Each end of a router's gantry has a closed housing for cables and a motor, and this part is its front or rear wall: four a machine, 240 a year. With the datum on the upright's outer skin at the housing's mid-height, the upright has M4 threads 90 mm above and below, 33 mm in from the wall's outer face. A wrap-round cover, which sits between the inner faces of the front and rear walls, closes the rest; its inside reaches 167 mm out and 280.5 mm up and down, its two outer corners are cut off at 45° by about 26 mm, and its M4 screws enter from above and below, 75 mm out and 13 mm in from the wall's face. On one side a motor bracket, from 146 mm above the datum upwards, comes within 2.5 mm of the front wall's inner face. On the same side cables enter the gantry's beam by a window from 143 to 253 mm above the datum, whose edge is 25 mm in from the rear wall's outer face. The upright's skin ends 10.5 mm short of the rear wall's inner face, and above it the beam's end 13.5 mm and the beam's cover 12 mm short.

Four walls a machine are cheaper as one piece than as two handed pairs. The cheek is therefore symmetrical about its mid-height, and turned over it fits front or rear, left or right.

It is 1.5 mm DC01, laser cut, bent and powder coated. Flanges of 22 mm at top and bottom and 14 mm at the outer edge stiffen it and support the wrap-round cover from inside. The sloping corners have no flange, which saves two bends.

The inner edge has a 42 mm flange that reaches the upright's screws with 9 mm to spare. It spans only 107 mm above and below the middle. A full-length one would hit the motor bracket at the front. At the rear the part's other end is up, and there it would cover 17 mm of the cables' window, so both ends must stay clear.

At the rear, the short flange alone would leave the housing open: above and below it, a slot 10.5 to 13.5 mm wide and about 170 mm long would let chips in. After coating, each rear wall therefore gets two strips of self-adhesive foam on its inner face, 20 mm thick and 20 mm wide, standing 3 mm past the inner edge. They overlap the upright's skin and the beam's end by at least 6.5 mm, and stay 3.5 mm clear of the cables' window. Cut 175 mm long, they are squeezed into the 172 mm between this flange and the one at the top or bottom. The front walls go without, so the steel part stays the same for all four.

Sheet this thin can't hold an M4 thread, so the top and bottom flanges have 5.4 mm holes for press-in nuts, and the cover comes off from outside.

The model, in CadQuery:

```python
"""Housing cheek. Front or rear of an end housing; turned over, it serves on either side.
Drawn lying on its outer face, z = 0; x counts out from the upright's skin, and y along the height from the housing's middle."""

from math import sqrt
import cadquery as cq

BOTH = (1, -1)
CLEAR = {3: 3.4, 4: 4.5, 5: 5.5, 6: 6.6, 8: 9.0}
CLINCH_HOLE = 5.4
SKIN = 1.5
UPRIGHT_OUT = 480
HOUSING_OUT = 650
HOUSING_HALF = 282
HOUSING_BEVEL = 26
HOUSING_IN = UPRIGHT_OUT + SKIN
CHEEK_SCREW, CHEEK_SCREWS_Z, WRAP_SCREW = 33, 90, (75, 13)
BEND = 2 * SKIN  # outside radius; the inside radius is SKIN


def flange(plane, length):
    """A flange's section with its bend; x points inward from the outer face, and y up from the sheet's."""
    inner, outer = BEND - SKIN * sqrt(0.5), BEND - BEND * sqrt(0.5)
    return (
        cq.Workplane(plane)
        .moveTo(BEND, 0)
        .lineTo(BEND, SKIN)
        .threePointArc((inner, inner), (SKIN, BEND))
        .lineTo(SKIN, length)
        .lineTo(0, length)
        .lineTo(0, BEND)
        .threePointArc((outer, outer), (BEND, 0))
        .close()
    )


w, h, c = HOUSING_OUT - SKIN - HOUSING_IN, HOUSING_HALF - SKIN, HOUSING_BEVEL - 2
reach = CHEEK_SCREWS_Z + 20  # beyond it, a rear wall's inner edge is sealed with foam strips

# the flat sheet, up to the bends
sheet = (
    cq.Workplane("XY")
    .polyline([
        (BEND, BEND - h), (w - c + BEND, BEND - h), (w - BEND, c - h - BEND),
        (w - BEND, h - c + BEND), (w - c + BEND, h - BEND), (BEND, h - BEND),
    ])
    .close()
    .extrude(SKIN)
)

# flanges at the ends, the outer side and the upright
end = flange(cq.Plane(origin=(BEND + 2, -h, 0), xDir=(0, 1, 0), normal=(1, 0, 0)), 22).extrude(w - c - 8)
side = flange(cq.Plane(origin=(w, 0, 0), xDir=(-1, 0, 0), normal=(0, 1, 0)), 14).extrude(h - c + BEND - 6, both=True)
inner_side = flange(cq.Plane.named("XZ"), CHEEK_SCREW + 9).extrude(reach - BEND, both=True)
part = sheet.union(end).union(end.mirror("XZ")).union(side).union(inner_side)

# the inner edge beyond the flange stays flat
edge = cq.Workplane("XY").box(BEND, h - BEND - reach, SKIN, centered=False).translate((0, reach, 0))
part = part.union(edge).union(edge.mirror("XZ"))

screws = (
    cq.Workplane("YZ")
    .pushPoints([(s * CHEEK_SCREWS_Z, CHEEK_SCREW) for s in BOTH])
    .circle(CLEAR[4] / 2)
    .extrude(SKIN)
)
clinches = cq.Workplane("XZ").center(*WRAP_SCREW).circle(CLINCH_HOLE / 2).extrude(h, both=True)

result = part.cut(screws).cut(clinches)
```
